This housing holds a frameless motor on the inner side of a robot's bogie plate, with the wheel gearbox on the outer side. Measure inward from the plate's face.

- Gearbox: its 80 mm spigot stands 3 mm out of the plate. Eight M5 screws on 110 mm join housing, plate and gearbox.
- Front bearing: 12 x 28 x 8, from 6 to 14.
- Stator: 85 across, from 20.5 to 38.5; its windings, 80 across, reach 5.5 beyond each end.
- Rear shield: seats at 48 with an 85 mm spigot 2 deep, and four M4 screws on 92.5 mm.
- Lead gland: M12, radial, at 39.

Peak torque is 3.5 N·m; wheel loads bypass the housing. At the top of the bogie's travel only 51 mm is free above the axis, except over the first 14 mm, where the chassis is open. The stator's heat must get out. 2,400 a year.

Rotor and stator run with a small air gap, so all their seats should share one axis. Turning gives that. Aluminium 6061-T6 also carries the stator's heat outward; black anodising protects it.

The body is 100 across, within the 51 mm radius. Around the 85 mm stator bore this leaves a 7.5 mm wall, just enough for M4 threads in its middle, with 1.75 mm on either side. The stator is bonded in against a shoulder. Behind that, the bore is 82 wide, which keeps 1 mm around the windings.

A web holds the bearing, with a 2.5 mm lip as its stop. The recess for the gearbox spigot is 3.5 deep, so that the flange seats on the plate and not on the spigot.

The flange is 122 across and 6 thick. On 110 mm, the M5 heads pass the body by 0.75 mm. The gland screws straight into the wall.

The part in CadQuery (millimetres):

```python
"""Motor housing.

z = 0 is the rear shield's seat, and z runs toward the plate, whose face is at z = 48. The gland points to +x.
Names that end in _X are stations along the wheel's axle, measured outward from the robot's middle.
"""

import cadquery as cq

ARM_X = 156
LEAD_ANGLE = 22.5
FLANGE_D, FLANGE_T, FLANGE_PCD, FLANGE_BOLTS, SPIGOT_D, SPIGOT_L = 122, 6, 110, 8, 80, 3
MOTOR_D = 100
MOTOR_X = 108
MOTOR_WALL_X = 142
LEAD_X = 117
LEAD_THREAD = 12
STATOR_D = 85
STACK_X = 117.5
STACK_L = 18
SHIELD_PCD = 92.5
BEARING_D = 28
BEARING_W = 8
BEARING_LIP = 23


def turned(profile):
    """A profile of (diameter, z) revolved about z."""
    return cq.Workplane("XZ").polyline([(d / 2, z) for d, z in profile]).close().revolve(360, (0, 0, 0), (0, 1, 0))


MOTOR_L, STATOR_SEAT, MOTOR_FLOOR = ARM_X - MOTOR_X, STACK_X + STACK_L - MOTOR_X, MOTOR_WALL_X - MOTOR_X
HOUSING_OUTSIDE = [(MOTOR_D - 1, 0), (MOTOR_D, 0.5), (MOTOR_D, MOTOR_L - FLANGE_T), (FLANGE_D, MOTOR_L - FLANGE_T), (FLANGE_D, MOTOR_L - 0.5), (FLANGE_D - 1, MOTOR_L)]
HOUSING_INSIDE = [(STATOR_D + 1, 0), (STATOR_D, 0.5), (STATOR_D, STATOR_SEAT), (STATOR_D - 3, STATOR_SEAT), (STATOR_D - 3, MOTOR_FLOOR), (BEARING_D + 1, MOTOR_FLOOR),
                  (BEARING_D, MOTOR_FLOOR + 0.5), (BEARING_D, MOTOR_FLOOR + BEARING_W), (BEARING_LIP, MOTOR_FLOOR + BEARING_W)]
HOUSING_RECESS = [(SPIGOT_D + 1, MOTOR_L), (SPIGOT_D, MOTOR_L - 0.5), (SPIGOT_D, MOTOR_L - SPIGOT_L - 0.5), (BEARING_LIP, MOTOR_L - SPIGOT_L - 0.5)]
SHIELD_THREAD = 10

flange_holes = (
    cq.Workplane("XY", origin=(0, 0, MOTOR_L - FLANGE_T))
    .polarArray(FLANGE_PCD / 2, LEAD_ANGLE, 360, FLANGE_BOLTS)
    .circle(5.5 / 2)
    .extrude(FLANGE_T)
)
shield_threads = cq.Workplane("XY").polarArray(SHIELD_PCD / 2, 45, 360, 4).circle(4 / 2).extrude(SHIELD_THREAD)
shield_drills = cq.Workplane("XY").polarArray(SHIELD_PCD / 2, 45, 360, 4).circle(3.3 / 2).extrude(SHIELD_THREAD + 3)
lead_hole = cq.Workplane("YZ").center(0, LEAD_X - MOTOR_X).circle(LEAD_THREAD / 2).extrude(MOTOR_D)

housing = (
    turned(HOUSING_OUTSIDE + HOUSING_RECESS + HOUSING_INSIDE[::-1])
    .cut(flange_holes)
    .cut(shield_threads)
    .cut(shield_drills)
    .cut(lead_hole)
)

result = housing
```
